On top of an outdoor robot, a window of 46 × 126 mm in a 5 mm steel plate gives access to a fuse. We need a cover that keeps rain out and comes off with few screws, 120 a year.

From the window's centre, the plate has one M5 thread 78 mm away at each end of the long axis, and no others. A closed-cell foam seal lies on the plate round the window, 3 mm thick. Steel rings at the screws set the gap to 2 mm, and the foam pushes back with about 0.05 MPa at that squeeze. Neighbouring covers leave a space of 108 × 200 mm, centred on the window.

With screws only at the ends, the lid is a beam that must keep the foam squeezed at mid-span. That sets its thickness.

I make it 70 × 180 mm, so the foam has 12 mm of land along the sides and 27 mm at the ends, where the screws pass. At 0.05 MPa the two sides push with 2 × 12 × 0.05 = 1.2 N on each millimetre of length. Over the 156 mm between screws, 5 mm of aluminium bows by about 0.2 mm, out of 1 mm of squeeze. A 3 mm lid is 4.6 times as limp, and would lose about half the squeeze in the middle.

So it is a plain 5 mm plate of 5052, laser-cut, tumbled and anodised. It has two 5.5 mm holes and 8 mm corners, and no ribs or folded rim. Tumbling takes the sharp edge off, since people handle it.

The model, in CadQuery:

```python
"""Fuse lid."""

import cadquery as cq

CLEAR = {3: 3.4, 4: 4.5, 5: 5.5, 6: 6.6, 8: 9, 10: 11}  # clearance holes, ISO 273
LID_SIZE = (70, 180)
LID_PITCH = 156
LID_T = 5

LID_HOLES = [(0, -LID_PITCH / 2), (0, LID_PITCH / 2)]

result = (
    cq.Workplane("XY")
    .box(*LID_SIZE, LID_T, centered=(True, True, False))
    .edges("|Z")
    .fillet(8)
    .cut(cq.Workplane("XY").pushPoints(LID_HOLES).circle(CLEAR[5] / 2).extrude(LID_T))
)
```
